The power cable of a servo motor enters under a plastic cover, and one seal should close both the cover's joint and the cable's entry. Datum: metal face, z = 0; origin midway between the cover's screws, y toward the cable's exit.

The cover's rim follows a T: 21 mm wide at y = -16.7, widening to 27 at y = -4, then a stem 15.2 wide to y = 11. Its walls are 1.6 mm thick, thinning to 1.2 on the T's sloping flanks, and it stops 1.6 mm above the metal. The metal is two castings that meet at y = -8.5 and may differ in height by 0.1 mm; flange sealant fills their joint across this face.

The cable is 7.5 mm, its centre at z = 6.1. Round it the cover has a round-topped tunnel, 10.3 mm wide, from y = 8.9 to 12.5, with a lip beyond. A ring on the cable presses on the seal when the cable is pulled. Hose water, oil mist, 100 °C. Yearly need: 20,000.

Joining gasket and bush removes the leak path between them, so I mould both as one piece in nitrile rubber, which stands oil mist. A side pin in the mould forms the cable's bore.

The gasket is a rim 1.6 mm wide along the T, directly under the cover's walls, and narrows with them to 1.2 mm on the sloping flanks. It is 2 mm thick and is pressed to 1.6, a squeeze of 20%. Where the two castings differ by 0.1 mm that becomes 15 to 25%, still a seal. A thinner rim would lose more of its squeeze to the same step. The rim cannot stop water that creeps along the castings' joint beneath it; the sealant there does.

The bush is a round-topped block 10.8 mm wide with a 7.5 mm bore. It is 0.5 mm wider and 0.5 mm higher than its tunnel, so closing the cover presses it onto the jacket. It fills the tunnel up to the lip, and a pull on the ring goes through solid rubber into the cover.

The model, in CadQuery:

```python
"""Power seal. Gasket and cable bush in one. The cover squeezes the bush onto the jacket; a pull goes from the crimp ring through the bush to the cover's lip."""

import math
import cadquery as cq

POWER_SEAL_T = 2
COVER_WASHER_D = 6
COVER_WALL, BUSH_WALL, BUSH_SQUEEZE = 1.6, 1.4, 0.5
NOSE_LIP = 1
BUSH_BACK = 0.5
POWER_BACK = -16.7
POWER_BAR = -4
POWER_FRONT = 11
POWER_NOSE = 13.5
POWER_BACK_W = 21
POWER_BAR_W = 27
POWER_STEM_W = 15.2
POWER_AXIS = 6.1
NOSE_LEAN = 4
POWER_D = 7.5


def lean(height, angle):
    return height * math.tan(math.radians(angle))


def arch(width, axis, plane):
    """A round-topped section that stands on z = 0, with the centre of its arc at the height axis."""
    foot = width / 2 + lean(axis, 2)
    return (
        plane.moveTo(-foot, 0)
        .lineTo(foot, 0)
        .lineTo(width / 2, axis)
        .threePointArc((0, axis + width / 2), (-width / 2, axis))
        .close()
    )


def nose(width, axis, start, end):
    """That section along +y, from start to end, where its face leans back."""
    bar = arch(width, axis, cq.Workplane("XZ", origin=(0, start, 0))).extrude(-(end - start + 1))
    rise = lean(axis, NOSE_LEAN)
    side = (
        cq.Workplane("YZ")
        .polyline([(start, 0), (end + rise, 0), (end - rise, 2 * axis), (start, 2 * axis)])
        .close()
        .extrude(width, both=True)
    )
    return bar.intersect(side)


def power_plan(inset=0.0):
    """The power cover's raised T."""
    bar, stem = POWER_BAR_W / 2 - inset, POWER_STEM_W / 2 - inset
    half = [(POWER_BACK_W / 2 - 0.7 * inset, POWER_BACK + inset), (bar, POWER_BAR - inset), (stem, POWER_BAR - inset), (stem, POWER_FRONT - inset)]
    return (
        cq.Workplane("XY")
        .polyline(half + [(-x, y) for x, y in half[::-1]])
        .close()
        .extrude(POWER_SEAL_T)
        .edges("|Z")
        .filter(lambda e: abs(e.Center().x) > stem + 1)
        .fillet(2.2 - inset)
        .edges("|Z")
        .filter(lambda e: math.dist((abs(e.Center().x), e.Center().y), half[2]) < 1e-4)
        .fillet(COVER_WASHER_D / 2 - 0.4 + inset / 4)  # round the screws
        .edges("|Z")
        .edges(">Y")
        .fillet(0.6 if inset > 0 else 1)
    )


POWER_BUSH = POWER_D + 2 * BUSH_WALL
POWER_BUSH_AT = POWER_FRONT - COVER_WALL - BUSH_BACK

bore = cq.Workplane("XZ", origin=(0, POWER_FRONT, POWER_AXIS)).circle(POWER_D / 2).extrude(5, both=True)

seal = (
    power_plan()
    .cut(power_plan(COVER_WALL))
    .union(nose(POWER_BUSH + BUSH_SQUEEZE, POWER_AXIS + BUSH_SQUEEZE / 2, POWER_BUSH_AT, POWER_NOSE - NOSE_LIP))
    .cut(bore)
)

result = seal
```
